Second-stage wheel of a compact reduction gear, with a ratio of 4.5.

- Driven by a steel pinion: module 0.4, 12 teeth, 20°, profile shift +0.3, at 13.2 mm centre distance.
- Fixed on a shaft with a ground 3.83 mm seat that ends at a shoulder, 7.9 mm above the shaft's datum face.
- Below it, a nut on the neighbouring shaft reaches 5.1 mm above that face. Above it, a larger gear begins at 8.3 mm. Both overlap it in plan.
- The driving shaft brings at most 0.18 Nm, limited by a clutch, in both directions.
- Greased and enclosed.
- 400 a year.

Ratio and centre distance fix 54 teeth, with a shift of -0.3 to match the pinion. The width is what remains to choose. Between nut and gear there are 3.2 mm; 2.4 mm leaves 0.4 mm above, where the shoulder sets it, and 0.4 mm below.

The wheel carries 0.18 x 4.5 = 0.81 Nm, which is 75 N at the teeth. 42CrMo4 takes that in this width and suits the press fit.

A plain 3.8 mm bore, with no key, is pressed on the seat. Even if tolerances leave only 0.01 mm of the 0.03 mm, the pressure is about 260 MPa. At a friction of 0.12 that holds 1.7 Nm, twice the load.

It is a flat disc without a hub, turned, reamed and hobbed. Keeping it apart from its shaft's pinion lets the hob run out.

The part in FreeCAD (millimetres):

```python
"""Wheel. Its lower face is at z = 0, which lies 5.5 mm above the shaft's datum face."""

import FreeCAD as App
import Part
from FreeCAD import Vector
from math import acos, cos, degrees, pi, radians, sin, tan


def polar(radius, angle):
    return Vector(radius * cos(radians(angle)), radius * sin(radians(angle)), 0)


MODULE, SHIFT, BACKLASH = 0.4, 0.3, 0.04
WHEEL_TEETH = 54
SEAT_D = 3.8
WHEEL_T = 2.4


def tip_radius(teeth, shift):
    return MODULE * (teeth / 2 + 1 + shift)


def toothing(teeth, shift):
    """Involute teeth of 20 degrees, the first one on +x."""
    pressure, tip = radians(20), tip_radius(teeth, shift)
    base, root = MODULE * teeth / 2 * cos(pressure), tip - 2.25 * MODULE
    half = (pi / 2 + 2 * shift * tan(pressure) - BACKLASH / MODULE) / teeth + tan(pressure) - pressure

    def flank(tooth, side):
        rolls = [(r, acos(min(1, base / r))) for r in (root, (root + tip) / 2, tip)]
        return [polar(r, 360 * tooth / teeth + side * degrees(half - tan(roll) + roll)) for r, roll in rolls]

    edges = []
    for tooth in range(teeth):
        rise, fall = flank(tooth, -1), flank(tooth, 1)
        following = flank((tooth + 1) % teeth, -1)
        edges += [
            Part.Arc(*rise).toShape(),
            Part.LineSegment(rise[2], fall[2]).toShape(),
            Part.Arc(*reversed(fall)).toShape(),
            Part.LineSegment(fall[0], following[0]).toShape(),
        ]
    return Part.Face(Part.Wire(edges))


teeth = WHEEL_TEETH
shift = -SHIFT
width = WHEEL_T
bore = SEAT_D

wheel = toothing(teeth, shift).extrude(Vector(0, 0, width))
wheel = wheel.cut(Part.makeCylinder(bore / 2, width + 2, Vector(0, 0, -1)))

result = wheel
Part.show(result)
```
